Needed: a bulkhead between the battery bay and the avionics bay of an unmanned aircraft, 50 a year. Datum: the centre line, in the plane of the shells' seam; z up.

- Shells inside: a rounded hexagon, 95.7 mm to each side at z 0, top z 91.9 (flat 83 wide), bottom z -94.7 (flat 123 wide).
- Seam strip on each side: z -12 to 12, leaving 91.5 mm to the centre line. Its flange, z 0.15 to 1.35, reaches in to 88.5 mm.
- Two trays, 3 mm thick, upper faces at z -36 and -13, each with a 30 mm tab.
- Two upright bearers, 3 mm thick, centred 63.65 mm to each side, with tabs from z -12 to 6. They carry this bulkhead from the wing.
- A power connector, 34 x 16 mm, centred at z 56, is held here.
- Cooling air passes above and below the trays. It enters ahead of the battery, through three slots of 36 x 6 mm.
- Close ahead stand the battery, 131 mm wide, z -36 to 38, 0.5 mm off, and under the lower tray a foam block, 40 mm wide, down to the belly, 2.5 mm off.
- The lower tray presses down with 60 N at 3.8 g.

Everything that meets this bulkhead is a flat tab, a strip or a box, so a laser-cut plate of 3 mm plywood takes them all in slots, with 0.15 mm for glue on each side.

The air gets two windows: 116 x 44 mm above the upper tray, and 80 x 26 mm under the lower one. The second sets the strength. Between it and the lower tray's slot stands a strip 9.85 mm deep. Taken as a free beam of 80 mm, 60 N gives 1,200 N mm on 48 mm³, or 25 MPa; its ends are in fact held, so the true stress is lower.

Neither window is open in full. The battery hides the upper one up to z 38, which leaves a slit 3 mm high; the air above the battery passes mainly through the two 24 mm holes beside the connector, 905 mm² together. The foam leaves 20 mm at each side of the lower window, 916 mm² in all. Each of these ways is still wider than the three inlet slots, which have 625 mm² together.

The connector sits in a fitted opening of 34.3 x 16.3 mm, with a 24 mm lightening hole on each side and nearly 4 mm of wood between. The outline is notched for the seam strip, and more narrowly for its flange, so both run through unbroken.

The model, in OpenSCAD:

```openscad
// Front frame, drawn flat: its y is the brief's z, and its thickness runs from z 0 toward the battery.

$fn = 96;

SHELL = 1.2;
WALL = 1.0;
BOND = 0.15;
PLAY = 0.3;
FIT = 2 * BOND;  // across a bonded seat
PLY = 3;
TAB_W = 30;
// y, half width, then height and flat of the back, height and flat of the belly
HULL_ROWS = [
    [-420, 3, 2, 2, 3, 2], [-417, 11, 6, 8, 13, 8], [-408, 21, 13, 14, 26, 16], [-390, 34, 21, 22, 39, 26],
    [-365, 46, 32, 27, 49, 33], [-330, 60, 48, 33, 58, 40], [-280, 74, 72, 39, 68, 47], [-225, 83, 89, 43, 76, 53],
    [-135, 92, 96, 44, 87, 58], [-58, 96, 96, 43, 94, 61], [0, 97, 93, 42, 96, 62], [115, 98, 87, 40, 98, 62],
    [230, 95, 81, 38, 93, 57], [288, 90, 76, 37, 88, 53], [360, 78, 65, 34, 79, 45], [440, 63, 55, 31, 68, 36],
    [540, 48, 44, 27, 53, 28], [640, 38, 34, 25, 39, 23], [780, 31, 25, 22, 30, 21], [918, 24, 18, 19, 26, 19]
];
FRAME_Y = -1;
SEAM_LAP = 12;  // a strip laps both shells all along their seam, and has a flange inward
LONGERON_W = 7;
LONGERON_T = 1.2;
BATTERY_DECK = -36;
AVIONICS_DECK = -13;
AVIONICS_TRAY_W = 124;
LINK_Z = 56;  // the power link, in the front frame
BEARER_X = AVIONICS_TRAY_W / 2 + BOND + PLY / 2;
BEARER_TAB = [-12, 6];  // two bearers hang the front, main and rear frame on the wing's sleeve and pins
LINK_PLUG = [34, 16];
STEPS = 32;  // facets in each span of the hull's curve
eps = 0.1;

// The cubic from a to b that leaves with slope u and arrives with slope v, at t from 0 to 1.
function hermite(t, a, u, b, v) =
    (1 + 2 * t) * pow(1 - t, 2) * a + t * pow(1 - t, 2) * u + t * t * (3 - 2 * t) * b + t * t * (t - 1) * v;

function rate(rows, i, c) = (rows[i + 1][c] - rows[i][c]) / (rows[i + 1][0] - rows[i][0]);

function slope(rows, i, c) =
    let (p = rate(rows, max(i - 1, 0), c), q = rate(rows, min(i, len(rows) - 2), c))
    p * q > 0 ? 2 * p * q / (p + q) : 0;

// The row at that place, on curves that pass through the given rows and never overshoot them.
function row_at(rows, at) =
    let (
        k = max([0, for (i = [0 : len(rows) - 2]) if (rows[i][0] <= at) i]),
        h = rows[k + 1][0] - rows[k][0],
        t = (at - rows[k][0]) / h
    )
    [for (c = [1 : len(rows[0]) - 1])
        hermite(t, rows[k][c], h * slope(rows, k, c), rows[k + 1][c], h * slope(rows, k + 1, c))];

// Points [x, z] on the port half of the back (side 1) or belly (side -1), from the chine to the centre line, inset under the surface.
function hull_half(y, side, inset = 0) =
    let (
        here = row_at(HULL_ROWS, y),
        ahead = row_at(HULL_ROWS, y + 0.5),
        columns = side > 0 ? [0, 1, 2] : [0, 3, 4],
        shares = [1.08, 1, 0.6],
        sizes = [for (i = [0 : 2])
            let (size = here[columns[i]], later = ahead[columns[i]])
            size - inset * shares[i] * norm([1, (later - size) / 0.5])],
        wide = sizes[0],
        high = sizes[1],
        flat = min(sizes[2], 0.85 * wide),
        net = [
            [wide, -0.1 * high], [wide, 0],
            for (share = [0, 0.3, 0.72, 1]) [wide + (flat - wide) * share, high * (0.1 + 0.88 * share)],
            [0.62 * flat, high], [0, high], [-0.62 * flat, high]
        ]
    )
    [for (i = [0 : len(net) - 3])
        let (p = (net[i] + 4 * net[i + 1] + net[i + 2]) / 6)
        [p[0], side * p[1]]];

// Slopes of the smooth cubic spline through the points p, from the first slope m to the last.
function spline_slopes(p, m, last, c = 0, k = 0) =
    k == len(p) - 2 ? [m - c * last, last] :
    let (
        next_c = 1 / (4 - c),
        rest = spline_slopes(p, (3 * (p[k + 2] - p[k]) - m) * next_c, last, next_c, k + 1)
    )
    [m - c * rest[0], each rest];

// The back or belly across the fuselage at y, from the port chine to the starboard one.
function hull_curve(y, side, inset = 0) =
    let (
        half = hull_half(y, side, inset),
        n = len(half),
        points = [each half, for (i = [n - 2 : -1 : 0]) [-half[i][0], half[i][1]]],
        rise = half[1][1] - half[0][1],
        m = spline_slopes(points, [0, rise], [0, -rise])
    )
    [
        for (k = [0 : len(points) - 2], j = [0 : STEPS - 1])
            hermite(j / STEPS, points[k], m[k], points[k + 1], m[k + 1]),
        points[len(points) - 1]
    ];

// The inside of the shells at their port seam, less a bond line.
function chine_x(y) = hull_half(y, 1, SHELL + BOND)[0][0];

// Half the width between the seam strips, at the edge of their lap.
function strip_x(y) =
    min([for (side = [1, -1])
        let (half = hull_half(y, side, SHELL + BOND + WALL))
        row_at([for (i = [0 : len(half) - 2]) [abs(half[i][1]), half[i][0]]], SEAM_LAP)[0]]) - PLAY;

module hull_section(y, inset) {
    back = hull_curve(y, 1, inset);
    belly = hull_curve(y, -1, inset);
    polygon([each back, for (i = [len(belly) - 2 : -1 : 1]) belly[i]]);
}

module window(x, z, wide, high, r = 0) {
    translate([x, z])
        if (r > 0)
            offset(r = r) square([wide - 2 * r, high - 2 * r], center = true);
        else
            square([wide, high], center = true);
}

// A frame in its own x, y. windows: x, y, width, height, corner radius; slots: the upper faces of the trays that are tabbed in; holes: x, y, diameter.
module frame(y, windows, slots = [], holes = [], gap = BOND) {
    narrow = y + sign(y) * PLY / 2;
    flange = chine_x(narrow) - LONGERON_W - PLAY;
    strip = strip_x(narrow);
    linear_extrude(height = PLY)
        difference() {
            hull_section(narrow, SHELL + gap);
            for (side = [1, -1]) {
                window(side * (strip + 20), 0, 40, 2 * SEAM_LAP + FIT);
                window(side * (flange + 20), BOND + LONGERON_T / 2, 40, LONGERON_T + FIT);
            }
            for (w = windows)
                window(w[0], w[1], w[2], w[3], w[4]);
            for (deck = slots)
                window(0, deck - PLY / 2, TAB_W + FIT, PLY + FIT);
            for (h = holes)
                translate([h[0], h[1]]) circle(d = h[2]);
        }
}

function bearer_slots(z0, z1) =
    [for (side = [1, -1]) [side * BEARER_X, (z0 + z1) / 2, PLY + FIT, z1 - z0 + FIT, 0]];

frame(
    FRAME_Y,
    windows = [
        [0, LINK_Z, LINK_PLUG[0] + FIT, LINK_PLUG[1] + FIT, 0],
        [0, 19, 116, 44, 14],
        [0, -62, 80, 26, 12],
        each bearer_slots(BEARER_TAB[0], BEARER_TAB[1])
    ],
    slots = [BATTERY_DECK, AVIONICS_DECK],
    holes = [for (x = [33, -33]) [x, 62, 24]]
);
```
